A linear actuator tilts a solar module on a bus roof. Its rod ends in an eye, held between two of these lugs under a bar of the module's cradle.
- The bar is a 30 mm square steel tube with 2 mm walls. The eye's pin runs along the bar, 25 mm below its underside.
- The eye is the end of a round 20 mm rod, cut square 10 mm beyond the pin's axis. Its chamfered corners reach 12.8 mm from that axis. The two lugs stand 21 mm apart.
- The pin is an M6 × 40 screw, with its head outside one lug and a lock nut 7 mm high outside the other.
- The actuator pushes or pulls with up to 1,500 N, at 36° to 46° from the plane of the bar's underside.
- Outdoors, in rain.
- Forty a year.

Each lug takes half the force, 750 N. I cut it from 5 mm S235 plate. Two lugs, the gap and the nut then add up to 38 mm, which the 40 mm screw just covers.

The lug is 26 mm wide, so it stays within the 30 mm bar. At the flattest angle, 750 × cos 36° = 607 N acts along the bar's underside, 25 mm below the weld. That bends the lug in its own plane with 15 N m, or 27 MPa. The pin presses on its hole with 750 / (6 × 5) = 25 MPa. Both are low, which suits a load that reverses.

The free end is a half circle of 13 mm radius round the pin, so the lug has no corner to catch on. The hole is 6.4 mm, so the screw slides in after painting.

The part in build123d (millimetres):

```python
"""Rod lug. The pin's axis is the z axis; the bar's underside lies at y = 25."""

import math
from build123d import *

LIGHT = (30, 30, 2, 4)
PIVOT_N = 55
LUG_T = 5


def outline(*corners):
    """A face through corners (x, y); (x, y, r) is rounded."""
    points, rounds = [Vector(c[0], c[1]) for c in corners], []
    for k, (p, corner) in enumerate(zip(points, corners)):
        if len(corner) < 3:
            rounds.append((p, None, p))
            continue
        a, b = (points[k - 1] - p).normalized(), (points[(k + 1) % len(points)] - p).normalized()
        half = math.acos(a.dot(b)) / 2
        back = corner[2] / math.tan(half)
        rounds.append((p + a * back, p + (a + b).normalized() * (corner[2] / math.sin(half) - corner[2]), p + b * back))
    edges = []
    for (start, middle, end), (following, _, _) in zip(rounds, rounds[1:] + rounds[:1]):
        if middle is not None:
            edges.append(Edge.make_three_point_arc(start, middle, end))
        if (following - end).length > 1e-6:
            edges.append(Edge.make_line(end, following))
    return face_up(edges)


def face_up(edges):
    face = Face(Wire(edges))
    return face if face.normal_at().Z > 0 else -face


def plate(t, shape, *holes, less=()):
    """A flat piece on the XY plane. Holes: (diameter, places)."""
    with BuildPart() as piece:
        with BuildSketch():
            add(shape)
            for cut_out in less:
                add(cut_out, mode=Mode.SUBTRACT)
            for d, places in holes:
                with Locations(*places):
                    Circle(d / 2, mode=Mode.SUBTRACT)
        extrude(amount=t)
    return piece.part


LUG_RISE = PIVOT_N - LIGHT[1]
t = LUG_T
r = 13
hole = 6.4

result = plate(t, outline((-r, LUG_RISE), (-r, -r, r), (r, -r, r), (r, LUG_RISE)), (hole, [(0, 0)]))
```
